Joins a track sprocket to its drive shaft. Distances count outboard from the outer face of the shaft's bearing.
- Bearing: inner ring 25 to 33.6 mm across, with the seal round it sunk 0.6 mm below the ring's face. The hub must locate against this ring and touch neither seal nor outer ring. The housing's rim stands out to 2 mm, with a 52 mm bore.
- Shaft: 24.98 mm, ending at 61 mm. Its key is 8 mm wide, stands 3 mm proud and reaches from 3 to 59 mm.
- An end plate, 34 mm across, presses inward at 62 mm.
- Sprocket: a 10 mm disc, inner face at 52 mm, with a 40 mm centre hole and six 9 mm holes on a 62 mm circle. It must come off outward while the hub stays.
- Guide teeth pass 79 mm from the axis.
- 110 N m peak; 2,100 N radial blow on the sprocket.
- Outdoor mud; 600 a year.

Torque goes through the key. At 12.5 mm radius 110 N m is 8,800 N, and on 3 x 48 mm of flank that is 61 MPa, which C45 takes easily.

A flange 80 mm across and 10 mm thick carries the sprocket. Its six M8 holes take studs, so the nuts come off from outside and the hub's threads are left alone. A 39.96 mm spigot fills the disc's centre hole, so the blow goes into the spigot and not the studs.

Behind the flange the boss is 44 mm across, which leaves 6 mm of metal over the keyway. Toward the bearing it narrows to 34 mm for the last 3 mm, to press on the inner ring and stay off the outer one. It overhangs the inner ring by 0.2 mm all round, but the sunk seal leaves 0.6 mm of air there. The key starts only where that thin nose ends.

It is turned from bar, with bore, spigot and flange face cut in one chucking so that the sprocket runs true. The keyway is broached right through. At 600 a year a forging would not repay its dies.

CAD program (CadQuery, mm):

```python
"""Sprocket hub."""

import cadquery as cq

GAUGE = 600
EDGE = 0.5
SPROCKET_T = 10
BOLT_PCD = 62
BOLTS = 6
STUD_D = 8
SHAFT_BORE = 25
COLLAR_D = 32
MAIN_W = 15
MAIN_X = 228
SPROCKET_X = GAUGE / 2 - SPROCKET_T / 2
HUB_X, HUB_END = MAIN_X + MAIN_W, SPROCKET_X + SPROCKET_T
HUB_BOSS_D, HUB_FLANGE_D, HUB_FLANGE_T, HUB_PILOT = 44, 80, 10, 40
KEY_W = 8
KEYWAY_TOP = 15.8
REGISTER_PLAY = 0.04


def half_section(*points):
    """The outline (radius, z) of a round piece."""
    return cq.Workplane("XZ").polyline(points).close()


def keyway():
    return cq.Workplane("XY").rect(KEYWAY_TOP, KEY_W, centered=(False, True))


HUB_L, HUB_SEAT = HUB_END - HUB_X, SPROCKET_X - HUB_X
HUB_NOSE = ((COLLAR_D / 2 + 1, 0), (COLLAR_D / 2 + 1, 3), (HUB_BOSS_D / 2, 6), (HUB_BOSS_D / 2, HUB_SEAT - HUB_FLANGE_T),
            (HUB_FLANGE_D / 2 - EDGE, HUB_SEAT - HUB_FLANGE_T), (HUB_FLANGE_D / 2, HUB_SEAT - HUB_FLANGE_T + EDGE))
HUB_SPIGOT_R = (HUB_PILOT - REGISTER_PLAY) / 2
HUB_FRONT = ((HUB_FLANGE_D / 2, HUB_SEAT - EDGE), (HUB_FLANGE_D / 2 - EDGE, HUB_SEAT), (HUB_SPIGOT_R, HUB_SEAT), (HUB_SPIGOT_R, HUB_L - EDGE), (HUB_SPIGOT_R - EDGE, HUB_L))

bore = SHAFT_BORE / 2
studs = cq.Workplane("XY").polarArray(BOLT_PCD / 2, 0, 360, BOLTS).circle(STUD_D / 2).extrude(HUB_L)
hub = (
    half_section((bore, EDGE), (bore + EDGE, 0), *HUB_NOSE, *HUB_FRONT, (bore + EDGE, HUB_L), (bore, HUB_L - EDGE))
    .revolve(360, (0, 0, 0), (0, 1, 0))
    .cut(keyway().extrude(HUB_L))
    .cut(studs)
)

result = hub
```
